- Carries one rotor of a toy quadcopter and holds it down against its own lift.
- Datum: lower face of the lower bush, z up.
- Two oiled bronze bushes, 1.5 mm bore and 3 mm outside, at z 0 to 2 and 5.3 to 7.3.
- The shaft is put in from below, through both bushes.
- An acetal gear wheel is then pressed onto its upper end. The wheel's blind bore starts at z 7.5 and is 5 mm deep: 1.5 mm wide for the first 1 mm, then narrowing to 1.19.
- Total end float 0.4 mm, with the wheel drawn in the middle of it.
- Up to 12,600 rpm, 2.8 mN m in the wheel, 0.33 N upward.
- Damp air and dust; never serviced.
- 800,000 a year.

Lift pulls the rotor up, so the shaft needs a stop below the lower bush. A head of 2.6 x 0.7 mm does it without a clip or a groove. It has about 3 mm² on the bush, so 0.33 N gives 0.1 MPa.

At 800,000 a year a headed pin suits this well: wire is upset in two blows, which also step the other end down. Stainless steel 304 stands the damp. The journal is then ground to 1.46 mm, which leaves 0.04 mm in the bushes.

The wheel has to be gripped by a knurl, but the knurl must first pass both bushes. So the last 4 mm are only 1.25 mm thick, and knurling raises them to 1.4, which still clears the 1.5 mm bores and bites into the wheel's 1.19.

The length is 13.4 mm. With its end on the floor of the wheel's bore, the head stands 0.2 mm under the lower bush at mid-float, which gives the 0.4 mm in all.

The model, in CadQuery:

```python
"""Rotor shaft."""

import cadquery as cq

TOWER_BOTTOM = 22  # the lower bush's lower face; this and SHAFT_TOP are heights above the ground
END_FLOAT = 0.4
SHAFT_D, SHAFT_TOP, SHAFT_HEAD_D, SHAFT_HEAD_H = 1.46, 34.5, 2.6, 0.7
KNURL_D, KNURL_L, KNURL_STEP = 1.25, 4, 0.2  # a knurl of 0.3 pitch raises this end to 1.4, which passes the bushes
SHAFT_Z = TOWER_BOTTOM - END_FLOAT / 2 - SHAFT_HEAD_H
SHAFT_L = SHAFT_TOP - SHAFT_Z


def make_rotor_shaft():
    """Its head takes the propeller's lift against the lower bush; the top end is stepped down for its knurl, and drawn plain.

    z = 0 is the head's free end face, 0.9 below the lower bush's lower face at mid-float.
    """
    r, end, step = SHAFT_D / 2, KNURL_D / 2, SHAFT_L - KNURL_L
    return (
        cq.Workplane("XZ")
        .polyline([(0, 0), (SHAFT_HEAD_D / 2, 0), (SHAFT_HEAD_D / 2, SHAFT_HEAD_H), (r, SHAFT_HEAD_H), (r, step), (end, step + KNURL_STEP),
                   (end, SHAFT_L - 0.3), (end - 0.15, SHAFT_L), (0, SHAFT_L)])
        .close()
        .revolve(360, (0, 0), (0, 1))
        .faces("<Z")
        .edges()
        .fillet(0.25)
    )


result = make_rotor_shaft()
```
